Each of a small drone's four motors needs a fixed base that holds the bearings and the wound stator. It hangs under a plate; sizes are in mm, measured down from that seat.

- Four M2 screws come through the plate on a 9 circle and reach 2.5 below the seat.
- Two ball bearings, 2 x 5 x 2.5: one flush with the seat, the other ending 9.2 below it.
- The stator core has a 6.24 bore and 14 outside diameter, and lies from 4.2 to 8.2 below. Its coils come up to 3.2; their links leave a 7.6 circle free.
- The spinning bell is 18.6 across, with its rim 3.2 below.
- The lower bearing takes 2.5 N of thrust, upward.
- Stator torque peaks at 21 mN·m.
- The bearings must share one axis, and mass counts.
- 2,000 a year.

Bearing alignment decides the process. The base is turned from 7075-T6 bar, and the ears are then milled.

A 6.2 mm tube carries the stator, which is glued on against a 6.8 mm shoulder. Torque is no trouble for the glue: 21 mN·m at 3.1 mm radius is 6.8 N over 78 mm², or 0.09 MPa. Each bearing seat is 5.02 mm, which leaves a thin glue line and a 0.59 mm tube wall. Between them the bore narrows to 4.2 mm. That leaves a shoulder for each bearing, and thrust presses the lower one upward against its own.

The flange is a cross of four 3.8 mm wide ears, 12.8 mm across, lighter than a full disc and open for the winding leads. At 2.5 mm it gives the screws their full thread and stays 0.7 mm clear of coils and bell rim. R2.5 fillets join the ears. The strong alloy suits short M2 threads and thin walls.

The part in CadQuery (millimetres):

```python
"""Motor base."""

import cadquery as cq

M2 = 2
MOTOR_PCD = 9
FLANGE_T, EAR_D, EAR_ROOT_R = 2.5, 3.8, 2.5
TUBE_D, TUBE_END_Z, TUBE_BORE, STATOR_SEAT_D = 6.2, -9.2, 4.2, 6.8
BEARING_D = 5
BEARING_W = 2.5
STATOR_H = 4
STATOR_Z = -8.2
BOND = 0.04
LEAD_IN = 0.2
BEARING_SEAT_D = BEARING_D + BOND / 2

flange = (
    cq.Workplane("XY")
    .slot2D(MOTOR_PCD + EAR_D, EAR_D)
    .extrude(-FLANGE_T)
    .union(cq.Workplane("XY").slot2D(MOTOR_PCD + EAR_D, EAR_D, 90).extrude(-FLANGE_T))
    .edges("|Z")
    .edges(cq.selectors.BoxSelector((-EAR_D, -EAR_D, -FLANGE_T), (EAR_D, EAR_D, 0)))
    .fillet(EAR_ROOT_R)
)

top, r = STATOR_Z + STATOR_H, TUBE_D / 2
tube = (
    cq.Workplane("XZ")
    .polyline([(0, -FLANGE_T), (STATOR_SEAT_D / 2, -FLANGE_T), (STATOR_SEAT_D / 2, top), (r, top),
               (r, TUBE_END_Z + LEAD_IN), (r - LEAD_IN, TUBE_END_Z), (0, TUBE_END_Z)])
    .close()
    .revolve(360, (0, 0, 0), (0, 1, 0))
)

base = (
    flange.union(tube)
    .faces(">Z").workplane(origin=(0, 0, 0))
    .hole(TUBE_BORE)
    .faces(">Z").workplane(origin=(0, 0, 0))
    .cskHole(BEARING_SEAT_D, BEARING_SEAT_D + 2 * LEAD_IN, 90, BEARING_W)
    .faces("<Z").workplane(origin=(0, 0, 0))
    .cskHole(BEARING_SEAT_D, BEARING_SEAT_D + 2 * LEAD_IN, 90, BEARING_W)
    .faces(">Z").workplane(origin=(0, 0, 0))
    .polarArray(MOTOR_PCD / 2, 0, 360, 4)
    .hole(M2, FLANGE_T)
)

result = base
```
